This slider locks a control unit's case onto a top-hat rail. Datum: the case's underside is z 0, the rail's centre line y 0; sizes in mm.
- It runs along y in a recess 31 wide with its roof at z 3.8, on two lips 27 apart, tops at z 1.9, from y -34 to -19.
- The rail's flange ends at y -17.3; its 1 mm lip lies between z 2.6 and 3.8. Hold it, and let it snap in when the case is pressed home.
- Two springs, 2.5 across, at x ±10, z 2.45, reach from a wall at y -40 to y -28 and must stay in the slider during fitting.
- That wall, with a gap 11.6 wide, ends the 3 mm outward stroke. A roof window, 11 wide, y -27.5 to -21.5, must end the inward one.
- A screwdriver draws it at the case's front face, y -45, with up to 100 N against the stop.
- Pull from the rail: 75 N. Quantity: 10,000 a year.

It must slide, snap and take a tool, so I mould it in acetal, which runs well on other plastics and bears the flexing of a snap tongue.

A deck 30.4 wide and 1.6 thick rides on the lips with 0.3 play in height. The nose reaches 1.2 behind the flange. Its upper face is flat, so a pull can't cam it out. The pull acts about 2.6 beyond the 15 mm lips, which turns 75 N into 88 N, or 44 N a side. On 5 mm of lip that gives the deck's edges 44 × 1.35 / 2.1 mm³ = 28 MPa. A 40° ramp below lets the flange push it aside.

Two keels hold the spring troughs, 2.9 wide. The last millimetre narrows to 2.48 and pinches the 2.5 coils. A tongue between the keels carries a barb that stands 0.7 into the roof window and stops at y -21.5.

The tab is 11 wide and 2.8 thick. The outer 1.1 mm of its 4.2 eye shows beyond the case, where a blade enters. Beside the eye, 100 N over 19 mm² gives 5 MPa; the 1.9 mm land outside the eye is the place to test.

CAD program (CadQuery, mm):

```python
"""Latch."""

import cadquery as cq
import math

DRAFT = 1
PLAY = 0.2
CHANNEL_Z = 3.8
RAIL_SLOT = 1.2
HOOK_Z = CHANNEL_Z - RAIL_SLOT
NOTCH_W = 31
GUIDE_Z = 1.9
TAB_W, TAB_TIP_W, TAB_ROOT_Y, TAB_TIP_Y, EYE_D, EYE_Y = 11, 4.5, -45, -48, 4.2, -44
DECK_Y, NOSE_REACH = -16.9, 1.2  # the rail's lip pushes the deck 0.4 back, so that the springs clamp the rail
NOSE_L, NOSE_LAND, NOSE_ANGLE, KEEL_Z = 4.5, 0.3, 40, 0.1
SHOULDER_Y, TRAVEL, BELLY_Z, DECK_LEAD = -37, 3, 0.8, 1
NOSE_Y, STOP_Y = DECK_Y + NOSE_REACH, SHOULDER_Y - TRAVEL
LATCH_Z, DECK_Z, DECK_W = CHANNEL_Z - PLAY, GUIDE_Z + PLAY / 2, NOTCH_W - 3 * PLAY
TONGUE_W, TONGUE_L, BARB_Y, BARB_L, BARB_H = 10, 12.5, -21.5, 2.5, 0.9
SPRING_X = 10
SPRING_D = 2.5
SPRING_L = 12
SPRING_Z, TROUGH_W, KEEL_W, PINCH_W, PINCH_L = 2.45, 2.9, 6, 2.48, 1


def row(x, y, pitch, count):
    return [(x + (k - (count - 1) / 2) * pitch, y) for k in range(count)]


def block(w, d, z0, z1, at):
    """Rectangular pads or pockets, w x d at z0."""
    return cq.Workplane("XY", origin=(0, 0, z0)).pushPoints(at).rect(w, d).extrude(z1 - z0, taper=DRAFT)


def latch_troughs():
    """The springs' troughs; their inner ends pinch the closed coils, so that the springs stay in while the latch is fitted."""
    floor = SPRING_Z - SPRING_D / 2 - 0.05
    wide, pinch = (
        block(width, length, LATCH_Z, floor, row(0, STOP_Y + length / 2, 2 * SPRING_X, 2))
        for width, length in ((TROUGH_W, SPRING_L - PINCH_L), (PINCH_W, SPRING_L))
    )
    return wide.union(pinch)


def latch_body(width, z1):
    """The latch's body, so wide, from DECK_Z to z1, with lead-ins for the guides, and the tab with its tool eye."""
    plane = cq.Workplane("XY", origin=(0, 0, DECK_Z))
    height = z1 - DECK_Z
    half = [(width / 2, DECK_Y), (width / 2, SHOULDER_Y + DECK_LEAD), (width / 2 - DECK_LEAD, SHOULDER_Y)]
    deck = plane.polyline([(-x, y) for x, y in half] + half[::-1]).close().extrude(height, taper=DRAFT)

    # The tab starts inside the deck
    half = [(TAB_W / 2, SHOULDER_Y + 1), (TAB_W / 2, TAB_ROOT_Y), (TAB_TIP_W / 2, TAB_TIP_Y)]
    points = [(-x, y) for x, y in half] + half[::-1]
    plan = cq.Sketch().polygon(points + points[:1]).vertices("not >Y").fillet(2.5)
    tab = plane.placeSketch(plan).extrude(height, taper=DRAFT)

    eye = plane.center(0, EYE_Y).circle(EYE_D / 2).extrude(height, taper=-DRAFT)
    return deck.union(tab).cut(eye)


# Deck, whose edges ride on the guide lips, and the belly that stiffens the tab
latch = latch_body(DECK_W, LATCH_Z)
latch = latch.faces(">Z").edges().filter(lambda e: e.Center().y < SHOULDER_Y - 1).fillet(0.5)
latch = latch.union(latch_body(2 * SPRING_X, BELLY_Z))

# Ramped nose that goes behind the rail's lip
ramp = (HOOK_Z - NOSE_LAND - KEEL_Z) * math.tan(math.radians(NOSE_ANGLE))
nose = (
    cq.Workplane("YZ")
    .polyline([
        (NOSE_Y, HOOK_Z),
        (NOSE_Y - NOSE_L, HOOK_Z),
        (NOSE_Y - NOSE_L, KEEL_Z),
        (NOSE_Y - ramp, KEEL_Z),
        (NOSE_Y, HOOK_Z - NOSE_LAND),
    ])
    .close()
    .extrude(SPRING_X + KEEL_W / 2, both=True)
)
latch = latch.union(nose)

# Two cored keels with troughs for the springs, open toward the tab
keel_l = DECK_Y - 1 - SHOULDER_Y
latch = latch.union(block(KEEL_W, keel_l, DECK_Z, KEEL_Z, row(0, SHOULDER_Y + keel_l / 2, 2 * SPRING_X, 2)))
latch = latch.cut(latch_troughs())
core_plan = (
    cq.Sketch()
    .push(row(0, STOP_Y + SPRING_L + 4.5, 2 * SPRING_X, 2))
    .rect(TROUGH_W, 6)
    .reset()
    .vertices()
    .fillet(1)
)
cores = (
    cq.Workplane("XY", origin=(0, 0, KEEL_Z))
    .placeSketch(core_plan)
    .extrude(DECK_Z - PLAY - KEEL_Z, taper=DRAFT)
)
latch = latch.cut(cores)

# Tongue whose barb snaps into the base and keeps the latch there
slot = (
    cq.Workplane("XY")
    .center(0, BARB_Y + 0.5 - TONGUE_L / 2)
    .rect(TONGUE_W + 2, TONGUE_L + 1)
    .extrude(LATCH_Z)
)
root = BARB_Y - TONGUE_L
tongue = (
    cq.Workplane("YZ")
    .polyline([
        (root, DECK_Z),
        (BARB_Y, DECK_Z),
        (BARB_Y, LATCH_Z + BARB_H),
        (BARB_Y - 0.5, LATCH_Z + BARB_H),
        (BARB_Y - BARB_L, LATCH_Z),
        (root, LATCH_Z),
    ])
    .close()
    .extrude(TONGUE_W / 2, both=True)
)
latch = latch.cut(slot).union(tongue)

result = latch
```
